- Two 3 mm motor leads cross a robot's wrist joint, which swings 230°. This part is the core they coil round, like a clock spring, and guides them into the joint's hollow shaft.
- Datum: the shaft's end face, z = 0, on the joint's axis, z outward. The part turns with the shaft.
- Shaft: 26 mm bore, free for 15 mm inward. Four screw heads, 3 mm high, stand on its face from 18.7 mm radius outward.
- Pocket round it: fixed, 80 mm across, from a floor at z = 6 to a cover at z = 30. Below the floor, the shaft stands in a fixed 65 mm bore.
- Moving leads may not bend tighter than 24 mm radius at their centres.
- A 12 mm plug on the leads must pass through the part.
- No lubricant. 200 a year.

The leads rub on this part at every swing, so it is turned from acetal, which is slippery and runs dry.

The hub is 45 mm across. A 3 mm lead on it bends at 22.5 + 1.5 = 24 mm, exactly the limit, and the rest of the 80 mm pocket is left for the coils. A 62 mm flange keeps them off the shaft. It starts 3.5 mm up, just above the screw heads, on a neck 36 mm across that fits between them.

A curved slot, 4 mm wide and 12 mm deep, takes both leads through the hub's wall, one over the other. They then turn down into an 18 mm bore over a mouth rounded 8 mm. The plug passes the same bore.

The slot alone doesn't hold the leads. It is 1 mm wider than they are, and at its outer end only its inner wall, of 10.5 mm radius, is left beside them. Untied, they would flex there as the joint swings, and could bend at 10.5 + 1.5 = 12 mm, half the 24 mm allowed. So the hub's wall has two 3 mm holes, at z = 18 and z = 25, 8 mm past the slot on the side to which the leads wind. A 2.5 mm cable tie through them binds both leads to the hub, so that only the lead beyond it moves. The holes are 7 mm apart, for two 3 mm leads and the tie's thickness of about 1 mm. The tie's head goes inside the hub, as the next turn of the leads would bend too tightly over it outside.

The spigot is 26.08 mm across and presses into the shaft. At 28 mm high, the hub leaves 2 mm under the cover.

The model, in CadQuery:

```python
"""Cable spool."""

import math
import cadquery as cq


def polar(radius, angle):
    return radius * math.cos(math.radians(angle)), radius * math.sin(math.radians(angle))


def arc_slot(plane, radius, wide, start, end, depth):
    """An arc about a plane's origin, as wide as its end mill; the angles are those of its ends' centres."""
    r = wide / 2
    middle = (start + end) / 2
    (x0, y0), (x1, y1) = polar(radius, start), polar(radius, end)
    (u0, v0), (u1, v1) = polar(r, start - 90), polar(r, end + 90)
    return (
        cq.Workplane(plane)
        .moveTo(*polar(radius + r, start))
        .threePointArc(polar(radius + r, middle), polar(radius + r, end))
        .threePointArc((x1 + u1, y1 + v1), polar(radius - r, end))
        .threePointArc(polar(radius - r, middle), polar(radius - r, start))
        .threePointArc((x0 + u0, y0 + v0), polar(radius + r, start))
        .close()
        .extrude(-depth)
    )


TRUNNION_BORE = 26
FLEX_D = 3
SPOOL_R, SPOOL_L, SPOOL_CUP, SPOOL_BORE, SPOOL_MOUTH, SPOOL_SPIGOT = 22.5, 28, (18, 16), 18, 8, 8  # the cup: its radius and its floor
SPOOL_SPIGOT_END = [(TRUNNION_BORE / 2 - 0.5, -SPOOL_SPIGOT), (TRUNNION_BORE / 2 + 0.04, 0.5 - SPOOL_SPIGOT), (TRUNNION_BORE / 2 + 0.04, 0), (18, 0), (18, 3.5), (31, 3.5)]  # pressed in
SPOOL_HUB = [(31, 6), (SPOOL_R, 6), (SPOOL_R, SPOOL_L - 0.5), (SPOOL_R - 0.5, SPOOL_L)]

cup_r, floor = SPOOL_CUP
spool = (
    cq.Workplane("XZ")
    .polyline([(SPOOL_BORE / 2, -SPOOL_SPIGOT), *SPOOL_SPIGOT_END, *SPOOL_HUB, (cup_r, SPOOL_L), (cup_r, floor), (SPOOL_BORE / 2, floor)])
    .close()
    .revolve(360, (0, 0, 0), (0, 1, 0))
)
spool = spool.edges("%CIRCLE").edges(cq.selectors.RadiusNthSelector(0)).edges(">Z").fillet(SPOOL_MOUTH)

slot = arc_slot(cq.Plane((0, 12.5, SPOOL_L), (1, 0, 0), (0, 0, 1)), 12.5, FLEX_D + 1, -15, 90, SPOOL_L - floor)

# Through the hub's wall, 8 past the slot: a cable tie binds both leads to the hub here. The plane stands 1 off the hub
tie_holes = (
    cq.Workplane(cq.Plane((*polar(SPOOL_R + 1, 100), 0), (0, 0, 1), (*polar(1, 100), 0)))
    .pushPoints([(18, 0), (25, 0)])
    .circle(3 / 2)
    .extrude(-7)
)

result = spool.cut(slot).cut(tie_holes)
```
